- Outer skin round a lagged oven. It holds the lagging and must shed the heat that gets through, away from a plastic wall.
- Datum: the oven's axis on the lower deck's top, z 0.
- The upper deck lies at z 115. The lower deck has two Ø4.5 holes on R87.1, at 160° and 330°, for location.
- Lagging: Ø173 outside, cemented in.
- The plastic wall stands 89.8 from the axis, at 0°. A fan draws air through the gap.
- Technicians reach in between 239° and 303°; a hatch closes this, with M3 screws at 235° and 307°, z 57.5. A thermal switch needs an M3 thread at 165°, z 57.5.
- A Ø3 sensor lead leaves at 130°, z 7. A shutter swings through from 184° to 250°, up to z 19.8.
- It may reach 105 °C. Yearly: 600.

The heat should spread round the oven instead of sitting opposite the plastic wall, so I use aluminium. Black anodising makes it radiate. The sheet is only 1 mm thick, which leaves 2.2 mm of air before the wall.

It is one strip, laser-cut flat with all its openings and then rolled to a 173.2 mm bore. I leave it open over 64° for the technician's hands, so no window has to be cut from a full ring. It is 114.5 mm high, 0.5 mm less than the room between the decks: on its way to 105 °C it grows 0.2 mm, and a can that filled the whole 115 mm would push against the upper deck.

Two tabs, 4 mm wide and 2.5 mm long, drop into the lower deck's holes and fix its angle. The sheet is too thin to tap, so three 4.2 mm holes take M3 clinch nuts, pressed in after anodising.

Two notches in the lower edge clear what passes: 12 mm high for the lead, and 23 mm for the shutter, 3 mm above its blade.

CAD program (OpenSCAD, mm):

```openscad
/* Oven can. Aluminium, anodised black like its hatch: it spreads its heat all round, and sheds it by radiation and to the air that a fan draws past it.

Should it overheat, a switch on it stops all heaters at 105 C. */

$fn = 360;
eps = 0.01;

CLINCH_HOLE = 4.2;  // for M3 self-clinching nuts

PLATE = 3;
DECK_Z = 240;
HEAD_DECK_Z = 358;
FLOOR_Z = 260;
CAN_T = 1;
DECK_TOP = DECK_Z + PLATE;
FLOOR_TOP = FLOOR_Z + PLATE;
WRAP_BORE = 157;  // the lagging's bore and thickness; the oven's heater presses 1 into it
WRAP_T = 8;
WRAP_D = WRAP_BORE + 2 * WRAP_T;
CAN_BORE = WRAP_D + 0.2;
CAN_H = HEAD_DECK_Z - DECK_TOP;  // the room between the decks
CAN_PLAY = 0.5;  // under the upper deck: the can grows 0.2 on its way to 105 C
CAN_TAB_ANGLES = [160, 330];
CAN_TAB_HALF = 1.3;
CAN_TAB_H = 2.5;
// degrees: the can's opening for the technician's hands, the hatch's lap on each side, and the thermal switch
HATCH_WAY = [239, 303];
HATCH_LAP = 8;
CAN_SWITCH_ANGLE = 165;
LEAD_Z = 250;
LEAD_NOTCH = [126, 134];
SHUTTER_NOTCH = [184, 250];

CAN_NUT_ANGLES = [HATCH_WAY[0] - HATCH_LAP / 2, HATCH_WAY[1] + HATCH_LAP / 2, CAN_SWITCH_ANGLE];

NOTCH_TOP = FLOOR_TOP + 3;

function polar(r, angle) = r * [cos(angle), sin(angle)];

module sector(start, end) {
    steps = ceil((end - start) / 45);
    polygon([[0, 0], for (i = [0:steps]) polar(200, start + (end - start) * i / steps)]);
}

// A sheet that is rolled from one angle to another, with notches [from, to, height] in its lower edge.
module shell(inner_d, wall, height, span, notches = []) {
    difference() {
        linear_extrude(height)
            intersection() {
                difference() {
                    circle(d = inner_d + 2 * wall);
                    circle(d = inner_d);
                }
                sector(span[0], span[1]);
            }
        for (n = notches)
            translate([0, 0, -eps])
                linear_extrude(n[2] + eps)
                    sector(n[0], n[1]);
    }
}

difference() {
    union() {
        shell(CAN_BORE, CAN_T, CAN_H - CAN_PLAY, [HATCH_WAY[1], HATCH_WAY[0] + 360], [
            [LEAD_NOTCH[0], LEAD_NOTCH[1], LEAD_Z + 5 - DECK_TOP],
            [SHUTTER_NOTCH[0], SHUTTER_NOTCH[1], NOTCH_TOP - DECK_TOP]
        ]);
        for (a = CAN_TAB_ANGLES)
            translate([0, 0, -CAN_TAB_H])
                shell(CAN_BORE, CAN_T, CAN_TAB_H + eps, [a - CAN_TAB_HALF, a + CAN_TAB_HALF]);
    }
    // Half way between the decks
    for (a = CAN_NUT_ANGLES)
        rotate([0, 0, a])
            translate([CAN_BORE / 2 - 1, 0, CAN_H / 2])
                rotate([0, 90, 0])
                    cylinder(d = CLINCH_HOLE, h = CAN_T + 2);
}
```
